- Covers the top of a carrier's narrow nose, and holds down the free end of the main lid behind it.
- Datum: the nose's tip, on the middle line.
- The side walls end in one flat plane. Over their outer faces they are 42 mm apart from the tip to 54 mm back, then widen to 66 mm at 70 mm, where the main lid begins.
- A plastic block fills the nose from the tip to 25 mm back and can take 2.9 mm tapping screws.
- The lid has a tongue, 12 mm wide, that reaches 14 mm forward under this cover.
- A hand or hoof may lift the lid's end with 50 N.
- Teats and legs come close; washed daily.
- 20 a year.

The cover works as a small leaf: screwed down near the tip, free at the back, with the lid's tongue under its free end. The main lid therefore needs no screw at that end.

The plastic block reaches back only 25 mm, so both screws sit there, at 6 and 19 mm from the tip. Lifting the lid with 50 N bends the cover over the remaining 51 mm. At the rear screw hole, 38.6 mm of width in 1.5 mm sheet gives 2,550 / 14.5 = 176 MPa. Stainless 304 bears that without a permanent bend.

The outline follows the outer faces of the walls: 42 mm wide, then flaring to 66 mm. Nothing overhangs for a leg to catch. The corners are rounded by 1 to 3 mm. It stays flat, so laser cutting and tumbling finish it.

CAD program (CadQuery, mm):

```python
"""Nose cover. The origin lies on the middle line and the underside, 395 mm behind the nose's tip; x runs back, so the tip is at x = -395."""

import math
import cadquery as cq

CLEAR = {3: 3.4, 4: 4.5, 5: 5.5, 6: 6.6, 8: 9}
WRIST_X = 35
CARRIER_X = (-290, 75)
CARRIER_IN = 63
WALL_T = 1.5
NOSE_X = -360
NOSE_IN = 12
NOSE_ANGLE = 40
COVER_SCREWS = (-341, -354)


def joggle(offset, angle, t, radius):
    """Two opposed bends that step a sheet aside: the length that they span."""
    middle, slope = radius + t / 2, math.radians(angle)
    between = (offset - 2 * middle * (1 - math.cos(slope))) / math.sin(slope)
    return 2 * middle * math.sin(slope) + between * math.cos(slope)


NOSE_SPAN = joggle(NOSE_IN, NOSE_ANGLE, WALL_T, WALL_T)

half = CARRIER_IN / 2 + WALL_T
edge = [(CARRIER_X[0], half), (CARRIER_X[0] - NOSE_SPAN, half - NOSE_IN), (NOSE_X, half - NOSE_IN)]
cover = (
    cq.Workplane("XY")
    .polyline([(x - WRIST_X, way * y) for way in (1, -1) for x, y in edge[::way]])
    .close()
    .extrude(WALL_T)
    .edges("|Z and (not (<X or >X))").fillet(3)
    .edges("|Z and >X").fillet(1)
    .edges("|Z and <X").fillet(2)
    .pushPoints([(x - WRIST_X, 0) for x in COVER_SCREWS])
    .circle(CLEAR[3] / 2)
    .cutThruAll()
)

result = cover
```
